This post guides a rail that lifts steel strip in a stamping die, at a place where a truck's forks pass underneath. Four are needed a year.

All heights are from the die's deck, with the rail up. The rail's underside is at +215 mm and has a recess 40 mm in diameter and 5 mm deep, with a 13.5 mm hole on through the rail for an M12x30 screw; a 20 mm counterbore from above leaves 11 mm of metal under the screw's head. The post slides in a graphite bronze bush of 40 mm bore, from 0 to -80 mm. The rail travels 117 mm down, up to 20 times a minute, and the post must still end 5 mm above the forks, whose tops are at -185 mm.

A keeper plate 16 mm thick lies on the deck, its bevelled edge 15.2 mm from the post's axis. It must keep the post from turning, and catch it after 3 mm of extra rise should the rail's own stops fail. Seven 1 kN springs then pull on seven posts, so 1 kN each. Oil and metal dust are present.

The forks decide the length. With the rail down, the post may reach 180 mm below the deck; less 117 mm of travel, that leaves 63 mm below it with the rail up. About 56 mm of full diameter then still run in the bush. Upward, the post goes 220 mm, to the floor of the rail's recess, where an M12 thread takes the rail's screw.

It is turned from 16MnCr5, case hardened and ground to 39.96 mm. The hard skin resists dust in the bush, and the core stays tough. A centre hole in the foot supports the post for grinding, and a 4 mm lead helps it into the bush.

A flat, 15 mm from the axis, runs along the keeper with 0.2 mm of play and stops the post from turning. It ends in a shoulder 3 mm below the deck. If the keeper has to catch the post, about 70 mm² of shoulder carry 1 kN, or 14 MPa.

The part in CadQuery (millimetres):

```python
"""Short post."""

from math import radians, tan
import cadquery as cq

PITCH, TAP_DRILL = 1.75, 10.2  # M12
ROOT_R = 0.5  # inside corner of the flat
CENTRE_D, CENTRE_ANGLE = 6, 60  # centre holes of ground pins

PLATE_T = 100
PARALLEL_H = 245
DECK = PARALLEL_H + PLATE_T
SUBPLATE_T, STEEL_T, LIFTER_T = 90, 38, 30
SUBPLATE_TOP = DECK + SUBPLATE_T
DIE_LEVEL = SUBPLATE_TOP + STEEL_T
FEED_LEVEL = 590
LIFT = FEED_LEVEL - DIE_LEVEL
LIFTER_Z = FEED_LEVEL - LIFTER_T
FORK_PLATE = (80, 220, 85)
KEEPER_GAP = 3
POST_D, POST_PLAY, POST_FLAT, POST_SINK = 40, 0.04, 15, 5
POST_BEVEL, POST_LEAD, LIFTER_POST_TOP = 1, (2, 4), LIFTER_Z + POST_SINK - DECK
POST_FIX = (12, 30, 11)  # screw size, length, seat
FORK_ROOM = 5
SHORT_POST_FOOT = PLATE_T + FORK_PLATE[2] - LIFT - FORK_ROOM

top = LIFTER_POST_TOP
foot = SHORT_POST_FOOT

r, c, (lead, lead_l) = (POST_D - POST_PLAY) / 2, POST_BEVEL, POST_LEAD
centre_depth = CENTRE_D / 2 / tan(radians(CENTRE_ANGLE / 2))

# The turned post, with the centre hole in its foot
post = (
    cq.Workplane("XZ")
    .polyline([
        (0, centre_depth - foot), (CENTRE_D / 2, -foot), (r - lead, -foot), (r, lead_l - foot),
        (r, top - c), (r - c, top), (0, top),
    ])
    .close()
    .revolve(360, (0, 0, 0), (0, 1, 0))
)

# The flat, with a radius where floor and wall meet
flat = (
    cq.Workplane("XY")
    .box(2 * r, POST_D - POST_FLAT, top + r + KEEPER_GAP, centered=(True, False, False))
    .translate((0, POST_FLAT, -KEEPER_GAP))
    .faces("<Y").edges().fillet(ROOT_R)
)
post = post.cut(flat)

# Threaded two pitches deeper than the screw goes, drilled three pitches deeper again
size, length, seat = POST_FIX
engaged = length - seat
thread = cq.Workplane("XY", origin=(0, 0, top)).circle(size / 2).extrude(-(engaged + 2 * PITCH))
drill = cq.Workplane("XY", origin=(0, 0, top)).circle(TAP_DRILL / 2).extrude(-(engaged + 5 * PITCH))

result = post.cut(thread).cut(drill)
```
